This rod carries a 1 kg tool, which an air cylinder moves 40 mm and a rotary drive swings 270 degrees. From the tool end (z = 0) it needs an 8 mm spigot, 18 mm long, with an M4 thread and a 2 x 2 x 14 mm key. At mid-stroke it meets a wiper seal at z = 65 to 73, a 10 mm bronze bore at z = 86.5 to 105, and a ball spline nut at 191 to 216 with four rows of 1.5 mm balls on a 4.15 mm radius. Two piston halves with 8 mm bores fill z = 132 to 156 and go on from the rear. Behind the nut come shaft bores of 8.4 mm, then 7.4 mm from z = 259.5, and a seal for a 5.5 mm square at 276. With the rod fully out, 25 mm must stand behind the unit's back, which is then at z = 303. Blows reach 4.5 N m and 270 N. 1,500 a year.

Balls run directly on this rod, so it is 100Cr6, turned and milled, hardened to 60 HRC and ground. The front is ground to 9.94 mm, and 0.01 mm of hard chrome then leaves 0.04 mm of play in the bronze.

Diameters step down toward the rear, so the piston can pass: 10 mm, an 8.02 mm seat with two crimp grooves, then 7.96 mm with the raceways. These are 77 mm long, since nut and stroke cover 65. Each is a gothic arch of 0.8 mm radius that touches the ball at 45 degrees, over a relief for the grinding wheel. On the 6.4 mm core that remains, 4.5 N m gives about 87 MPa.

The tail is a 5.5 mm square blunted to 7 mm, which clears the 7.4 mm bore, with a cone that leads it into its seal. At 333 mm overall, 30 mm stand clear. Between keyway and M4 thread 0.8 mm is left.

The part in build123d (millimetres):

```python
"""Piston rod, built from its tool end at z = 0.

TIP_AT, PISTON_AT, NUT_AT and SPLINE_END count from a face of the unit that lies at z = 81 at mid-stroke.
"""

import math
from build123d import *

STROKE = 40
PLAY = 0.04  # off the shaft of a sliding fit
TIGHT = 0.02  # on the shaft of a press fit
PITCHES = {2.5: 0.45, 3: 0.5, 4: 0.7, 5: 0.8, 12: 1}  # metric coarse; M12 is fine
TIP_AT, TIP_D, TIP_L, ROD_D, ROD_L = -81, 8, 18, 10, 333
TIP_THREAD, TIP_THREAD_DEPTH, TIP_CENTRE = 4, 8, 4.5  # M4 for the tool, its depth
TIP_KEY, TIP_KEY_AT, TIP_KEY_SUNK = (2, 14), 9.5, 1.2  # DIN 6885
ROD_LEAD_IN, CHROME_T = (9.5, 1), 0.01  # a shallow cone for the wiper, which leaves the tool its shoulder
SPLINE_D, TRACKS, TRACK_BALL, TRACK_R = 8, 4, 1.5, 4.15  # ball raceways
TRACK_ARC, TRACK_CONTACT = 0.8, 45  # each is a gothic arch: two arcs that hug the ball and touch it at this angle
TRACK_RELIEF = 0.2  # under the ball: a milled 90 degree vee frees the wheel's edge
TAIL, TAIL_D, TAIL_LEAD_IN = 5.5, 7, (5, 1.5)
PISTON_AT = 63
PISTON_L = 18
SKIRT_L = 3
CRIMP_D = 7.3
CRIMP_L = 1.6
SEAT_LEAD_IN = (7.7, 0.6)
NUT_L = 25
NUT_AT = 110
SPLINE_END = NUT_AT + NUT_L + STROKE / 2


def broken(rows):
    """An outline with its chamfers cut: rows of (diameter, z)."""
    out = []
    for k, (d, z, *size) in enumerate(rows):
        for near in (rows[k - 1], rows[(k + 1) % len(rows)]) if size else ():
            share = size[0] / math.hypot((near[0] - d) / 2, near[1] - z)
            out.append((d + (near[0] - d) * share, z + (near[1] - z) * share))
        if not size:
            out.append((d, z))
    return out


def section(outside, inside=()):
    """Half section of a turned piece; both outlines run from front to rear."""
    with BuildSketch(Plane.XZ) as half:
        Polygon(*[(d / 2, z) for d, z in broken([*outside, *inside[::-1]])], align=None)
    return half.sketch


def band(inner, outer, z0, z1):
    """Half section of a plain ring or groove."""
    return section([(outer, z0), (outer, z1)], [(inner, z0), (inner, z1)])


def circle_of(radius, angles):
    return [(radius * math.cos(math.radians(a)), radius * math.sin(math.radians(a))) for a in angles]


def facing(spots, z, way):
    """Places on a face that looks to the rear (way 1) or to the front (way -1)."""
    return [Location(Plane((x, y, z), z_dir=(0, 0, way))) for x, y in spots]


def core_of(size):
    return size - PITCHES[size]


def tapped_hole(size, depth):
    Hole(size / 2, depth)
    Hole(core_of(size) / 2, depth + 2 * PITCHES[size])


ROD_SHOULDER = PISTON_AT - PISTON_L / 2 - SKIRT_L - TIP_AT
ROD_SPLINE = ROD_SHOULDER + PISTON_L + 2 * SKIRT_L
ROD_TAIL = SPLINE_END - TIP_AT
ROD_TRACKS = ROD_SPLINE + 3
TIP_KEYWAY = (TIP_KEY[0] - TIGHT, TIP_KEY[1])  # P9
ROD_CRIMPS = (ROD_SHOULDER, ROD_SPLINE - CRIMP_L)
ROD_RUN = ROD_D - PLAY - 2 * CHROME_T
ROD_TIP = [(TIP_D - PLAY / 2, 0, 0.5), (TIP_D - PLAY / 2, TIP_L), (ROD_LEAD_IN[0], TIP_L), (ROD_RUN, TIP_L + ROD_LEAD_IN[1])]
ROD_SEAT = [(SPLINE_D + TIGHT, ROD_SHOULDER), (SPLINE_D + TIGHT, ROD_CRIMPS[1] - SEAT_LEAD_IN[1]), (SEAT_LEAD_IN[0], ROD_CRIMPS[1])]
ROD_REAR = [(ROD_RUN, ROD_SHOULDER, 0.2), *ROD_SEAT, (SPLINE_D - PLAY, ROD_SPLINE - 0.5), (SPLINE_D - PLAY, ROD_TAIL - 0.5),
            (TAIL_D, ROD_TAIL), (TAIL_D, ROD_L - TAIL_LEAD_IN[1]), (TAIL_LEAD_IN[0], ROD_L)]
ARC_OUT, ARC_ASIDE = circle_of(TRACK_ARC - TRACK_BALL / 2, [TRACK_CONTACT])[0]  # an arc's centre, from the ball's
TRACK_APEX = TRACK_R - TRACK_BALL / 2 - TRACK_RELIEF

with BuildPart() as rod:
    revolve(section(ROD_TIP + ROD_REAR, [(0, 0), (0, ROD_L)]))
    for z in ROD_CRIMPS:
        revolve(band(CRIMP_D, SPLINE_D + 1, z, z + CRIMP_L), mode=Mode.SUBTRACT)
    with BuildSketch(Plane.XY.offset(ROD_TAIL)):
        Circle(ROD_D)
        Rectangle(TAIL, TAIL, mode=Mode.SUBTRACT)
    extrude(amount=ROD_L - ROD_TAIL, mode=Mode.SUBTRACT)
    with BuildSketch(mode=Mode.PRIVATE) as arch:
        with Locations((ARC_OUT, ARC_ASIDE)):
            Circle(TRACK_ARC)
        with Locations((ARC_OUT, -ARC_ASIDE)):
            Circle(TRACK_ARC, mode=Mode.INTERSECT)
        with Locations((TRACK_APEX - TRACK_R, 0)):
            Rectangle(TRACK_ARC, TRACK_ARC, rotation=-45, align=Align.MIN)
    with BuildSketch(Plane.XY.offset(ROD_TRACKS)):
        with PolarLocations(TRACK_R, TRACKS):
            add(arch.sketch)
    extrude(amount=ROD_TAIL - ROD_TRACKS, mode=Mode.SUBTRACT)
    with BuildSketch(Plane((0, TIP_KEY_SUNK - TIP_D / 2, TIP_KEY_AT), x_dir=(0, 0, 1), z_dir=(0, -1, 0))):
        SlotOverall(TIP_KEYWAY[1], TIP_KEYWAY[0])
    extrude(amount=TIP_KEY[0], mode=Mode.SUBTRACT)
    with Locations(*facing([(0, 0)], 0, -1)):
        tapped_hole(TIP_THREAD, TIP_THREAD_DEPTH)
        CounterSinkHole(TIP_THREAD / 2, TIP_CENTRE / 2, 1, 60)

result = rod.part
```
